A white 5 mm LED in the nose of a handheld heater lights a nut about 100 mm ahead, and this part covers and holds it. The housing is in two halves that meet on the lens axis, so they can close round it from both sides.

Measured back from the nose face, there is a round pocket 14.2 mm across and 1.5 deep, then a wall 1.0 thick with an 11.2 mm hole. A bar crosses 16 mm back, and the LED's soldered legs must end before it. Warm air passes by and the nut ahead glows red. No load acts beyond handling. Make 10,000 a year.

Since the housing closes from both sides, a groove can hold the lens without screws or clips. The neck is 11 mm across and the groove 1.3 wide, for a wall of 1.0. A 14 mm disc lies on each side of it, and the front one sits 0.3 below the nose face, out of the way of knocks.

I mould it in frosted polycarbonate, which lets the light through, is tough and takes the warm air. Two slides form the groove. Behind it an 8 mm tube with a 5.2 mm bore centres the LED; it ends 9 mm behind the lens face, which leaves room for the legs. The LED is 0.2 mm loose in the bore, so a drop of neutral-cure silicone glues it in. Thirteen shallow flutes, 1 mm apart across the front, spread the light up and down. The lens is round and nothing keys it, so the fitter has to set the flutes level.

The model, in FreeCAD:

```python
"""Lens. A groove takes the nose wall, and the tube behind it the LED.

z = 0 is the lens face, 0.3 behind the nose face; z points forward, and y lies level.
"""

import FreeCAD as App
import Part
from FreeCAD import Vector

WALL = 2.5
PLAY = 0.1
LENS_D, LENS_SUNK, FLUTES, FLUTE_PITCH, FLUTE_R, FLUTE_DEPTH = 14, 0.3, 13, 1, 2.5, 0.1
LENS_T = 1.2
LENS_BACK = WALL - LENS_SUNK + 3 * PLAY
LENS_NECK = 11
LENS_TUBE = 8
LENS_L = 9
LED_D = 5


def turned(*points):
    """A solid of revolution about z, from (radius, z) points."""
    outline = [Vector(x, 0, z) for x, z in points]
    profile = Part.Face(Part.makePolygon(outline + outline[:1]))
    return profile.revolve(Vector(0, 0, 0), Vector(0, 0, 1), 360)


r, neck, tube, bore, back = LENS_D / 2, LENS_NECK / 2, LENS_TUBE / 2, LED_D / 2 + PLAY, -LENS_BACK
lens = turned((0, 0), (r, 0), (r, -LENS_T), (neck, -LENS_T), (neck, back), (r, back), (r, back - LENS_T), (tube + 0.2, back - LENS_T),
              (tube, -LENS_L), (bore + 0.1, -LENS_L), (bore, -LENS_T - 0.2), (0, -LENS_T - 0.2))
for i in range(FLUTES):  # level flutes spread the light
    x = (i - (FLUTES - 1) / 2) * FLUTE_PITCH
    lens = lens.cut(Part.makeCylinder(FLUTE_R, 2 * LENS_D, Vector(x, -LENS_D, FLUTE_R - FLUTE_DEPTH), Vector(0, 1, 0)))

result = lens
Part.show(result)
```
